A motor sits still inside a rover's turning tail wheel. This part holds it to the fixed housing outside and carries the wheel's left bearing. Measure outward from the motor tube's flange face.

- Tube: 70 mm flange, six 3.4 mm holes on a 62 mm circle, 44 mm spigot reaching to 3 mm.
- Motor: ends at 3 mm, with tags at 13 mm radius; its encoder, 17 mm across, reaches 12 mm. Three leads, up to 2.5 mm thick, must get out along the axis.
- Turning parts: a drum of 73 mm bore all round; a disc from 13.5 mm, with a 34 mm bore up to 21.5 mm.
- Bearing: 25 mm bore, from 21.5 to 28.5 mm.
- Housing: 24 mm bore from 28.5 mm, with two 5.5 mm radial holes at 44.5 mm, 90° apart.

It takes 20 N m and 200 N across the axis, in a warm, dusty place. One a year.

Everything here is round, and the bearing seat must run true to the housing seat, so I turn it from 6061-T6 bar with both seats cut in one chucking.

A 70 mm flange, 6 mm thick and tapped M3, takes the tube and clears the drum by 1.5 mm. Behind it the body steps down from 46 to 32 mm, which leaves 1 mm inside the disc's bore. A pocket of 40 mm bore gives the motor's tags room, and one of 26 mm surrounds the encoder. A cone then leads the wires into a 14 mm bore.

The bearing sits on 25 mm against a 28.5 mm shoulder, and the housing's end closes the other side. The last 21 mm fit the housing's bore, where two M5 threads in the 5 mm wall take the torque, 20,000/(2 × 12) = 830 N each. Torsion there is about 8 MPa before the holes. Four times that beside a thread is still harmless.

CAD program (FreeCAD, mm):

```python
"""Rear neck."""

import math

import FreeCAD as App
import Part
from FreeCAD import Vector

LEAD_IN = 0.5
SEAT_FIT = 0.01  # k5, under a bearing's inner ring
WHEEL_T = 15
TUBE_SPIGOT = 44
FLANGE_D = 70
FLANGE_PCD = 62
FLANGE_SCREWS = 6
MOTOR_FACE = 118
MOTOR_L = 71
GEARHEAD_L = 50
WHEEL_FACE = 154.5
DISC_X = 84
REAR_DRIVE_X = WHEEL_FACE - DISC_X
NECK_T = 6
NECK_SEAT = 25
NECK_D = 24
NECK_BORE = 14
NECK_END = 120
NECK_SCREW_X = 115
LEAD_ROOM, LEAD_ROOM_L, LEAD_RING = 40, 7, 26  # behind the rear motor and round its encoder, for its tags and leads
NECK_BEARING = (NECK_SEAT, 37, 7)
X, Y, Z = Vector(1, 0, 0), Vector(0, 1, 0), Vector(0, 0, 1)


def stepped(start, steps, edge=LEAD_IN, bore=False):
    """Radius and height along a stepped shaft or bore. A step is (diameter, end); the corners that stand out are chamfered."""
    way, points = (-1 if bore else 1), []
    for k, (d, end) in enumerate(steps):
        r = d / 2
        before, after = (edge and d and (not 0 <= j < len(steps) or way * (d - steps[j][0]) > 2 * edge) for j in (k - 1, k + 1))
        points += [(r - way * edge, start), (r, start + edge)] if before else [(r, start)]
        points += [(r, end - edge), (r - way * edge, end)] if after else [(r, end)]
        start = end
    return points


def half_section(outside, inside):
    """The face that is revolved about z."""
    points = [Vector(r, 0, z) for r, z in [*outside, *reversed(inside)]]
    return Part.Face(Part.makePolygon(points + points[:1]))


MOTOR_Z = MOTOR_FACE - GEARHEAD_L - MOTOR_L
DISC_OUT = DISC_X + WHEEL_T
MOTOR_BACK = REAR_DRIVE_X - MOTOR_Z
NECK_OUTSIDE = stepped(REAR_DRIVE_X, [(FLANGE_D, REAR_DRIVE_X + NECK_T), (LEAD_ROOM + 6, DISC_X - 1), (LEAD_RING + 6, DISC_X + 6), (NECK_SEAT + 3.5, DISC_OUT - NECK_BEARING[2]),
                                      (NECK_SEAT + SEAT_FIT, DISC_OUT - 0.2), (NECK_D - 0.03, NECK_END)], 0.3)
NECK_INSIDE = (stepped(REAR_DRIVE_X, [(TUBE_SPIGOT, MOTOR_BACK + 0.3), (LEAD_ROOM, MOTOR_BACK + LEAD_ROOM_L), (LEAD_RING, DISC_X + 2)], 0.3, bore=True)[:-2]
               + [(LEAD_RING / 2, DISC_X + 2), (NECK_BORE / 2, DISC_X + 10), (NECK_BORE / 2, NECK_END - 0.3), (NECK_BORE / 2 + 0.3, NECK_END)])
NECK_SCREWS = (X, Y * -1)  # they take the rear motor's torque


def make_rear_neck():
    """Holds the rear drive still and carries the tail wheel's left bearing. z runs outward from the wheel's middle; the motor tube's flange face lies at z = 70.5."""
    neck = half_section(NECK_OUTSIDE, NECK_INSIDE).revolve(Vector(0, 0, 0), Z, 360)
    for k in range(FLANGE_SCREWS):
        angle = 2 * math.pi * k / FLANGE_SCREWS
        place = Vector(FLANGE_PCD / 2 * math.cos(angle), FLANGE_PCD / 2 * math.sin(angle), REAR_DRIVE_X)
        neck = neck.cut(Part.makeCylinder(3 / 2, NECK_T, place, Z))
    for way in NECK_SCREWS:
        neck = neck.cut(Part.makeCylinder(5 / 2, NECK_D / 2, Vector(0, 0, NECK_SCREW_X), way))
    return neck


result = make_rear_neck()
Part.show(result)
```
